Pupils change the two AA cells of a small robot by hand, so this open holder sits on its top deck, 20,000 a year. Two countersunk M3 screws 15.7 mm apart fix it through a slot in the deck; from the screws' line it may reach 29.7 mm forward, where a cable hole begins, and it may stand 30 mm high. The cells, 14.3 x 50.3 mm, lie side by side, head to tail, in series. Each needs 55.8 mm between end walls: the cell, 0.3 mm brass strips at both ends, a 0.9 mm plus contact and a spring pressed to 4 mm, which pushes with 5.8 N. Tubular rivets of 2.8 mm hold the contacts through the walls and must not stand out, and two 1.2 mm leads leave at the front. The cells must stay in if the robot is turned over.

The cells should click in and lift out, so the material has to flex again and again: PP, moulded in one piece. The holder is 59 x 32.5 x 15 mm.

Lips 12 mm long on the side walls overlap each cell's widest part by 1.4 mm and spring aside. Slits in the floor let the mould form their undersides. Toward both ends the side walls drop to 7 mm, so that a finger gets under a cell. A divider keeps each cell beneath its lip, and stops short of the rear wall where the series strip crosses.

The end walls are 1.6 mm thick. Recesses of 6.6 mm leave 1.1 mm for the rivets to grip and hide their rolled ends. Above each plus contact a small ramp guides the cell's pip past the strip's edge. The screws sit under the cells in countersinks, 15.7 mm apart like the bays. Two 1.5 mm holes in the front wall pass the leads.

CAD program (build123d, mm):

```python
"""Battery holder."""

import math
from build123d import *

SIDES = (1, -1)
M3_HOLE = 3.3
COUNTERSINK_D = 6.6
RUN = 0.2
SLIP = 0.1
SNUG = 0.02
CELL_D = 14.3
CELL_PITCH = 15.7
HOLDER_L, HOLDER_W, HOLDER_H, HOLDER_FLOOR, HOLDER_END, HOLDER_CORNER, HOLDER_DRAFT = 59, 32.5, 15, 1.8, 1.6, 1.5, 0.55
BAY_W, BAY_FILLET, DIVIDER_H, SIDE_LOW, SIDE_CUT, END_ROUND = 14.5, 3, 13, 7, (9, 26), 4
CELL_Z, HOLDER_INSIDE = HOLDER_FLOOR + CELL_D / 2, HOLDER_L / 2 - HOLDER_END
LIP_L, LIP_CATCH, LIP_WINDOW, LIP_Z, LIP_NOSE = 12, 1.4, 1.9, 4.6, 0.5
STRIP_W = 6
TAG_L = 4.4
RAMP_W, RAMP_H, RAMP_LAND, RAMP_WINDOW, RAMP_Z = 5, 0.9, 0.5, 1.3, CELL_Z + STRIP_W / 2 + RUN
RECESS_D, RIVET_WALL, LEAD_HOLE_D, LINK_GAP = 6.6, 1.1, 1.5, 1.6
CONTACT_SHANK = 2.8


def tan(angle):
    return math.tan(math.radians(angle))


def both_sides(points):
    return [(s * x, y) for x, y in points for s in SIDES]


def holder_bays():
    """The room for two cells, with a divider between them that keeps each under its lip."""
    lean = tan(HOLDER_DRAFT)
    with BuildPart(mode=Mode.PRIVATE) as room:
        with BuildSketch(Plane.XZ) as bays:
            with Locations(*both_sides([(CELL_PITCH / 2, HOLDER_FLOOR)])):
                Polygon((-BAY_W / 2, 0), (BAY_W / 2, 0), (BAY_W / 2 + HOLDER_H * lean, HOLDER_H), (-BAY_W / 2 - HOLDER_H * lean, HOLDER_H), align=None)
            fillet(bays.vertices().group_by(Axis.Y)[0], BAY_FILLET)
            with Locations((0, DIVIDER_H)):
                Rectangle(CELL_PITCH, HOLDER_FLOOR + HOLDER_H - DIVIDER_H, align=(Align.CENTER, Align.MIN))
        extrude(amount=HOLDER_L, both=True)
        with BuildSketch(Plane.YZ):  # the divider stops short of the rear wall, where the series link crosses
            gap, low = HOLDER_INSIDE - LINK_GAP, CELL_Z - STRIP_W / 2 - RUN
            Polygon((gap, low), (HOLDER_L, low), (HOLDER_L, HOLDER_H), (gap - RUN, HOLDER_H), align=None)
        extrude(amount=CELL_PITCH / 2, both=True)
        with BuildSketch(Plane.YZ):
            Polygon(*[(s * (HOLDER_INSIDE + (z - CELL_Z) * lean), z) for s, z in ((-1, 0), (1, 0), (1, 2 * HOLDER_H), (-1, 2 * HOLDER_H))], align=None)
        extrude(amount=HOLDER_W, both=True, mode=Mode.INTERSECT)
    return room.part


def finger_cutouts():
    """The side walls are cut down toward both ends, so that a finger gets under the cells, and the end walls' corners are rounded."""
    with BuildPart(mode=Mode.PRIVATE) as cutouts:
        with BuildSketch(Plane.YZ):
            for s in SIDES:
                near, far = s * SIDE_CUT[0], s * SIDE_CUT[1]
                Polygon(*[(near + 2 * s, SIDE_LOW), (far - s, SIDE_LOW), (far, HOLDER_H + 1), (near, HOLDER_H + 1)][::s], align=None)
        extrude(amount=HOLDER_W, both=True)
        for s in SIDES:
            with BuildSketch(Plane.XZ.offset(s * HOLDER_L / 2)):
                with Locations((0, HOLDER_H - END_ROUND + 1)):
                    Rectangle(2 * HOLDER_W, END_ROUND, align=(Align.CENTER, Align.MIN))
                with Locations((0, HOLDER_H + SLIP)):
                    RectangleRounded(HOLDER_W + SLIP, HOLDER_H, END_ROUND, align=(Align.CENTER, Align.MAX), mode=Mode.SUBTRACT)
            extrude(amount=HOLDER_L / 2 - SIDE_CUT[1] + 2, both=True)
        Box(CELL_PITCH, 2 * HOLDER_L, 3 * HOLDER_H, mode=Mode.SUBTRACT)
    return cutouts.part


def lip_windows():
    """A slit in the floor under each lip lets the mould form the lip's underside."""
    wall, lean, top = (CELL_PITCH + BAY_W) / 2, tan(HOLDER_DRAFT), CELL_Z + LIP_Z
    with BuildPart(mode=Mode.PRIVATE) as windows:
        with BuildSketch(Plane.XZ):
            for s in SIDES:
                corners = [(wall - LIP_WINDOW - 0.3, -1), (wall + 0.1 + top * lean, -1), (wall + 0.1, top - 1), (wall - 0.5, top), (wall - LIP_WINDOW, top)]
                Polygon(*[(s * x, z) for x, z in corners][::s], align=None)
        extrude(amount=LIP_L / 2 + 0.2, both=True)
    return windows.part


def ramp_windows():
    """A slit in the floor at each plus contact, through which the mould forms the underside of its ramp."""
    face = HOLDER_INSIDE + (RAMP_Z - CELL_Z) * tan(HOLDER_DRAFT) + SNUG
    with BuildPart(mode=Mode.PRIVATE) as windows:
        with BuildSketch(Plane.XY.offset(RAMP_Z)):
            with Locations(*[(s * CELL_PITCH / 2, s * (face - RAMP_WINDOW / 2)) for s in SIDES]):
                Rectangle(RAMP_W + 2 * RUN, RAMP_WINDOW)
        extrude(amount=-RAMP_Z - 1, taper=-HOLDER_DRAFT)
    return windows.part


def end_holes(end, reach):
    """Through one end wall (1 is the rear) and on to y = reach: two rivet holes with their recesses, and in front the leads' holes."""
    wall = Plane((0, end * HOLDER_INSIDE, CELL_Z), x_dir=(1, 0, 0), z_dir=(0, end, 0))
    with BuildPart(mode=Mode.PRIVATE) as holes:
        with BuildSketch(wall.offset(-RUN)):
            with Locations(*both_sides([(CELL_PITCH / 2, 0)])):
                Circle((CONTACT_SHANK + SLIP) / 2)
            if end < 0:
                with Locations(*both_sides([(CELL_PITCH / 2 - TAG_L, 0)])):
                    Circle(LEAD_HOLE_D / 2)
        extrude(amount=reach - HOLDER_INSIDE + RUN)
        with BuildSketch(wall.offset(RIVET_WALL)):
            with Locations(*both_sides([(CELL_PITCH / 2, 0)])):
                Circle(RECESS_D / 2)
        extrude(amount=reach - HOLDER_INSIDE - RIVET_WALL)
    return holes.part


wall, tip = (CELL_PITCH + BAY_W) / 2 + 0.2, (CELL_PITCH + CELL_D) / 2 - LIP_CATCH
with BuildPart() as holder:
    with BuildSketch(Plane.XY.offset(HOLDER_H)):
        RectangleRounded(HOLDER_W, HOLDER_L + 2 * (HOLDER_H - CELL_Z) * tan(HOLDER_DRAFT), HOLDER_CORNER)
    extrude(amount=-HOLDER_H, taper=HOLDER_DRAFT)
    add(holder_bays(), mode=Mode.SUBTRACT)
    add(finger_cutouts(), mode=Mode.SUBTRACT)
    # lips on the side walls, which the cells click past
    with BuildSketch(Plane.XZ):
        for s in SIDES:
            Polygon(*[(s * x, CELL_Z + z) for x, z in ((wall, 1), (wall, HOLDER_H - CELL_Z), (tip, LIP_Z + LIP_NOSE), (tip, 1))][::s], align=None)
    extrude(amount=LIP_L / 2, both=True)
    add(lip_windows(), mode=Mode.SUBTRACT)
    # a ramp over each plus contact leads the cell's pip past the strip's edge and onto the cone
    for s in SIDES:
        with BuildSketch(Plane.YZ.offset(s * CELL_PITCH / 2)):
            ramp = [(RUN, RAMP_Z), (RUN, HOLDER_H), (SLIP, HOLDER_H), (-RAMP_H, RAMP_Z + RAMP_LAND), (-RAMP_H, RAMP_Z)]
            Polygon(*[(s * (HOLDER_INSIDE + y), z) for y, z in ramp][::s], align=None)
        extrude(amount=RAMP_W / 2, both=True)
        add(end_holes(s, HOLDER_L), mode=Mode.SUBTRACT)
    add(ramp_windows(), mode=Mode.SUBTRACT)
    with Locations(*[(s * CELL_PITCH / 2, 0, HOLDER_FLOOR) for s in SIDES]):
        CounterSinkHole(M3_HOLE / 2, COUNTERSINK_D / 2, counter_sink_angle=90)

result = holder.part
```
